A robot's base has three removable hatches, and each needs a seal against dust and coolant splashes, which makes 600 a year. From the centre of the flat seat, with y upward, the seat's half width is 70 mm at y = -66, 67 at -15, 57 at 30 and 47 at 62, and the opening's is 48 at -56, 46 at -10 and 31 at 52, all before the corners are rounded, by 8 mm at top and bottom and by 200 mm between. The hatch presses with a 2.8 mm rim along the seat's edge and with 10.5 mm bosses round its screws at (±57, -50) and (±44, 35); 7 mm feet under the bosses stop it 2 mm above the seat, and it is opened for service.

The feet fix the gap at 2 mm, so I choose soft closed-cell foam 3 mm thick. It is squeezed by a third, and four small screws can close it.

The outline stays 0.4 mm inside the seat's edge, so that the foam still lies under the hatch's narrow rim. The inner edge stands 1 mm back from the opening and cannot hang into it. Apart from the screws' holes, this leaves a band at least 8.6 mm wide, enough to handle and to bond to the base, so that it stays put when the hatch comes off.

Four 7.4 mm holes pass the feet with 0.2 mm of play all round. The foam left under each boss closes the way from the screw's hole into the hatch. It can't close the thread, which runs through the seat into the base: thread locker does that, and is renewed whenever the hatch has been off. A flat piece with one outline and five openings is die cut in one stroke.

CAD program (build123d, mm):

```python
"""Hatch gasket."""

from build123d import *

SEAM_GAP = 0.4
GASKET_T = 3
GASKET_BAND = (1, 4.1)
HATCH = [(70, -66, 8), (67, -15, 200), (57, 30, 200), (47, 62, 8)]  # half outline: x, y, radius
HATCH_WINDOW = [(48, -56, 8), (46, -10, 200), (31, 52, 8)]
HATCH_SCREWS = [(side * x, y) for side in (1, -1) for x, y in ((57, -50), (44, 35))]
HATCH_FOOT = 7
SLIDE = 0.2


def take(*solids):
    add(list(solids), mode=Mode.SUBTRACT)


def rod(d, z0, z1, at=Location()):
    return Solid.make_cylinder(d / 2, abs(z1 - z0), Plane((0, 0, min(z0, z1)))).moved(at)


def mirrored(half):
    """A whole outline, anticlockwise, from its right half listed upward."""
    return [*half, *((-x, y, r) for x, y, r in reversed(half))]


def corner_arcs(corners, grow=0):
    """A convex outline (x, y, radius), anticlockwise, grown by so much: start, end, centre and radius of each corner."""
    spots, arcs = [Vector(x, y) for x, y, _ in corners], []
    for i, (p, (_, _, r)) in enumerate(zip(spots, corners)):
        a, b = (p - spots[i - 1]).normalized(), (spots[(i + 1) % len(spots)] - p).normalized()
        out_a, out_b, radius = Vector(a.Y, -a.X), Vector(b.Y, -b.X), r and max(r + grow, 0)
        centre = p + (out_a + out_b) * ((grow - radius) / (1 + out_a.dot(out_b)))
        arcs.append((centre + out_a * radius, centre + out_b * radius, centre, radius))
    return arcs


def outline(corners, grow=0, z=0):
    """Two corners about one centre become one arc."""
    arcs, edges = [], []
    for start, end, centre, r in corner_arcs(corners, grow):
        joined = arcs and (arcs[-1][2] - start).length < 1e-6
        arcs.append((arcs.pop()[0], start, end) if joined else (start, centre + (start + end - centre * 2).normalized() * r if r else None, end))
    for (start, middle, end), after in zip(arcs, arcs[1:] + arcs[:1]):
        edges += [] if middle is None else [Edge.make_three_point_arc(start, middle, end)]
        edges.append(Edge.make_line(end, after[0]))
    return Wire(edges).moved(Pos(0, 0, z))


def prism(corners, z0, z1, at=Location(), grow=0):
    return Solid.extrude(Face(outline(corners, grow, z0)), (0, 0, z1 - z0)).moved(at)


def hatch_places(z):
    return [Pos(x, y, z) for x, y in HATCH_SCREWS]


with BuildPart() as gasket:
    add(prism(mirrored(HATCH), 0, GASKET_T, grow=-SEAM_GAP))
    take(prism(mirrored(HATCH_WINDOW), 0, GASKET_T, grow=GASKET_BAND[0]), *(rod(HATCH_FOOT + 2 * SLIDE, 0, GASKET_T, at) for at in hatch_places(0)))

result = gasket.part
```
